An anti-backlash nut has three flexible fingers, and a ring around them must keep them closed on a greased 5 mm screw. Take as zero the point where the fingers' outside, 7.6 mm in diameter until there, begins to rise at 18 degrees to the axis, up to 8.5 mm in diameter; a spring of 10.4 mm outer diameter and 0.6 mm wire pushes the ring up this ramp with 4.2 N from a seat at -0.5, and its other end rests on a fixed sleeve at -5. The ring must yield to small errors of the screw, but stop each finger after 0.15 mm of opening under an overload; a floor lies 6.5 mm from the axis, and the yearly number is 500.

The ring has two inner surfaces. A cone of 18 degrees, matching the ramp, turns the spring's push into a closing force. With friction 0.08 that is 4.2 / tan(18° + 4.6°) = 10 N. The ramp is steeper than the friction angle, so the ring can slide back when the screw forces the fingers apart.

Behind the cone the bore is plain, 7.9 mm against fingers of 7.6 mm. That is the 0.15 mm at which an overload ends.

Outside, a 9 mm nose centres the spring, whose inner diameter is 9.2 mm, and an 11 mm flange takes its push. The nose stops 1 mm short of the sleeve, which leaves room to back off.

It is turned from stainless steel 303 in one chucking, so cone and bore share an axis. The nose's wall is 0.55 mm, thin but easily turned.

The part in build123d (millimetres):

```python
"""Nut collar. Its origin is on the axis at the nose's end, 4 mm before the start of the ramp, and z points up the ramp.
RAMP_Z and TAKE_UP_Z count from the nut's front face, which lies 20.8 mm before the start of the ramp."""

from math import radians, tan
from build123d import *

SMALL_BREAK = 0.2
FINGER_D = 7.6
RAMP_ANGLE = 18
RAMP_Z = 20.8
RAMP_TAPER = 2 * tan(radians(RAMP_ANGLE))
TAKE_UP_Z, TAKE_UP_L, TAKE_UP_D, TAKE_UP_BORE, TAKE_UP_NOSE_D, TAKE_UP_NOSE_L = 16.8, 5.5, 11, 7.9, 9, 3.5


def taper_d(z):
    """Diameter of the ramp's cone at a length from the nut's front face."""
    return FINGER_D + RAMP_TAPER * (z - RAMP_Z)


def taper_z(d):
    """Length from the nut's front face at which the ramp's cone has a diameter."""
    return RAMP_Z + (d - FINGER_D) / RAMP_TAPER


def half_section(points):
    """The section of a turned piece from its corners, as (diameter, z)."""
    with BuildSketch(Plane.XZ, mode=Mode.PRIVATE) as section:
        with BuildLine():
            Polyline([(d / 2, z) for d, z in points], close=True)
        make_face()
    return section.sketch


with BuildPart() as collar:
    revolve(half_section([
        (TAKE_UP_BORE, taper_z(TAKE_UP_BORE) - TAKE_UP_Z), (TAKE_UP_BORE, 0), (TAKE_UP_NOSE_D, 0), (TAKE_UP_NOSE_D, TAKE_UP_NOSE_L), (TAKE_UP_D, TAKE_UP_NOSE_L),
        (TAKE_UP_D, TAKE_UP_L - SMALL_BREAK), (TAKE_UP_D - 2 * SMALL_BREAK, TAKE_UP_L), (taper_d(TAKE_UP_Z + TAKE_UP_L), TAKE_UP_L)]), Axis.Z)

result = collar.part
```
